Steel rollers 60 mm across with a 3 mm wall carry panels off a production line, and this part closes a roller's end, runs in its bearing and takes the chain drive. From the tube's end face outwards, the bearing's insert (bore 25 mm) lies from 16 to 50 mm with its balls at 30; a chain wheel with a 25 mm bore and an 8 mm keyway follows, either from 52 to 98 or from 72 to 100 mm, and a guard stands at 105. The outermost chain runs at 96 mm and pulls 1.4 kN at the 45 N m peak. The line needs twelve, so 144 a year.

Since the journal becomes one piece with the tube, it has to weld well, and that points to S235 rather than a stronger carbon steel. The load allows it: 1.4 kN acting 66 mm outside the balls gives 60 MPa of bending in a 25 mm shaft, with 15 MPa of torsion.

It is turned in steps. A plug of 53.8 mm, 15 long, enters the tube's 54 mm bore and centres the journal. A collar of 59 mm, 8 thick, closes the end and leaves a ledge for the weld. The next 42 mm measures 25.01 mm for the bearing, and the last 52 mm is 25.00, so the wheel slides on easily.

One keyseat, 25 mm long and centred at 86 mm, lies under either chain wheel, so a single part serves both. The end stops at 102 mm, 3 mm short of the guard.

CAD program (CadQuery, mm):

```python
"""Drive journal."""

import cadquery as cq

TIGHT = 0.04
EDGE = 0.5
LINE_SHAFT_D = 25
LINE_KEY = (8, 7, 4, 25)  # width, height, sunk, length
TABLE_ROLLER = (60, 3)
JOURNAL_KEY_Z = 86


def turned(steps, start=0):
    """Steps of (diameter, length) up from start, with lead-in chamfers at both ends."""
    points = []
    z = start
    for d, length in steps:
        points += [(d / 2, z), (d / 2, z + length)]
        z += length
    (r0, z0), (r1, z1) = points[0], points[-1]
    profile = [
        (0, z0), (r0 - EDGE, z0), (r0, z0 + EDGE),
        *points[1:-1],
        (r1, z1 - EDGE), (r1 - EDGE, z1), (0, z1),
    ]
    return cq.Workplane("XZ").polyline(profile).close().revolve(360, (0, 0, 0), (0, 1, 0))


def keyseat(d, z, key):
    """The cutter for a DIN 6885 keyseat on the +x side of a shaft."""
    width, height, sunk, length = key
    return (
        cq.Workplane("YZ", origin=(d / 2 - sunk, 0, z))
        .slot2D(length, width - TIGHT / 2, 90)
        .extrude(height)
    )


def make_roller_journal():
    d, wall = TABLE_ROLLER
    return turned([(d - 2 * wall - 0.2, 15), (d - 1, 8), (LINE_SHAFT_D + 0.01, 42), (LINE_SHAFT_D, 52)], start=-15)


blank = make_roller_journal()
journal = blank.cut(keyseat(LINE_SHAFT_D, JOURNAL_KEY_Z, LINE_KEY))

result = journal
```
